An upright box of air valves on a roll manipulator needs a removable cover against dust and knocks. The box is an open tray of painted 1.5 mm sheet, 250 mm wide, 410 high and 158 deep, with its open side to the front. Its two long walls each have two M5 nuts, 11 mm behind the rim and 150 mm above and below the middle. Hose grommets in the top wall come within 36 mm of the rim. There is no pressure or load, and one person takes the cover off for service; 60 a year are made.

The cover slips over the box as a shallow tray, so its screws go in from the sides, where the nuts already are, and the front stays plain. It is laser-cut from 1.52 mm DC01 with four lips bent up, then powder coated.

Inside, it is 0.75 mm larger than the box on every side, which makes the bare lid 251.5 by 411.5 mm inside. A gap of 0.25 mm would be too tight to slide on surely: about 0.08 mm of paint on both the lid and the box would leave 0.09 mm a side, or 0.18 mm across, and each folded tray can be 0.5 mm out across its width. The wider gap leaves 1.18 mm across after painting, enough for both trays at their worst, 1 mm together.

The lips are 24 mm deep and reach about 20 mm over the box's walls. That covers the nuts and stops 16 mm short of the grommets. The screw holes are 5.5 mm, 14.5 mm behind the front face, which sets the sheet 2 mm off the box's rim. The 2 mm inner radius of the bends needs that gap; without it the rim would ride up on the curve.

Small reliefs at the corners let each lip bend freely, and above them the lips close to 0.5 mm. Left open, the reliefs would let dust in: each is an opening 3.5 mm square that runs 5.5 mm back from the front face, 2 mm past the box's rim. All four are filled with sealant after coating, with the cover screwed to its own box and the box's corners wrapped in thin polythene film. The box's corners stand 2 mm deep in the openings: sealant that sets without them would hold the cover off its screw holes, and without the film it would glue the cover on.

CAD program (CadQuery, mm):

```python
"""Box lid, lying on its front face at z = 0 with the lips up; Y runs along the box's height.
BOX_D, LID_SCREW_Z and LID_FACE count from the box's back.
The corner reliefs are filled with sealant after coating."""

import math
import cadquery as cq

T2 = 1.52
CLEAR = {4: 4.5, 5: 5.5, 6: 6.6, 8: 9, 10: 11, 12: 13.5, 16: 17.5}


def polar(radius, angle):
    return radius * math.cos(math.radians(angle)), radius * math.sin(math.radians(angle))


BOX_W = 250
BOX_H = 410
BOX_D = 158
BEND_R, RELIEF_H, CORNER_GAP, LID_LIP, LID_GAP = 2, 2, 0.5, 24, 0.75  # LID_GAP, a side, has room for paint and for both trays' folding
BEND_OUT = BEND_R + T2
LID_SCREWS, LID_SCREW_Z = (-150, 150), BOX_D - 11


def tray(w, h, deep):
    """Sheet with four walls bent up; above their reliefs the walls reach out to close the corners."""
    part = cq.Workplane("XY").box(w - 2 * BEND_OUT, h - 2 * BEND_OUT, T2, centered=(True, True, False))
    between = w - 2 * (T2 + CORNER_GAP)
    for turn, out, along, reach in ((0, w, h, h), (90, h, w, between), (180, w, h, h), (270, h, w, between)):
        side = cq.Plane(origin=(0, 0, 0), xDir=(*polar(1, turn), 0), normal=(*polar(1, turn - 90), 0))
        start = out / 2 - BEND_OUT
        outer_x, outer_y = polar(BEND_OUT, -45)
        inner_x, inner_y = polar(BEND_R, -45)
        bend = (
            cq.Workplane(side)
            .moveTo(start, 0)
            .threePointArc((start + outer_x, BEND_OUT + outer_y), (out / 2, BEND_OUT))
            .lineTo(out / 2, BEND_OUT + RELIEF_H)
            .lineTo(out / 2 - T2, BEND_OUT + RELIEF_H)
            .lineTo(out / 2 - T2, BEND_OUT)
            .threePointArc((start + inner_x, BEND_OUT + inner_y), (start, T2))
            .close()
            .extrude(along / 2 - BEND_OUT, both=True)
        )
        wall = (
            cq.Workplane(side)
            .moveTo(out / 2 - T2 / 2, (BEND_OUT + RELIEF_H + deep) / 2)
            .rect(T2, deep - BEND_OUT - RELIEF_H)
            .extrude(reach / 2, both=True)
        )
        part = part.union(bend).union(wall)
    return part


LID_W, LID_H = BOX_W + 2 * (T2 + LID_GAP), BOX_H + 2 * (T2 + LID_GAP)
LID_FACE = BOX_D + BEND_OUT

screw_holes = (
    cq.Workplane("YZ")
    .pushPoints([(y, LID_FACE - LID_SCREW_Z) for y in LID_SCREWS])
    .circle(CLEAR[5] / 2)
    .extrude(LID_W, both=True)
)

result = tray(LID_W, LID_H, LID_LIP).cut(screw_holes)
```
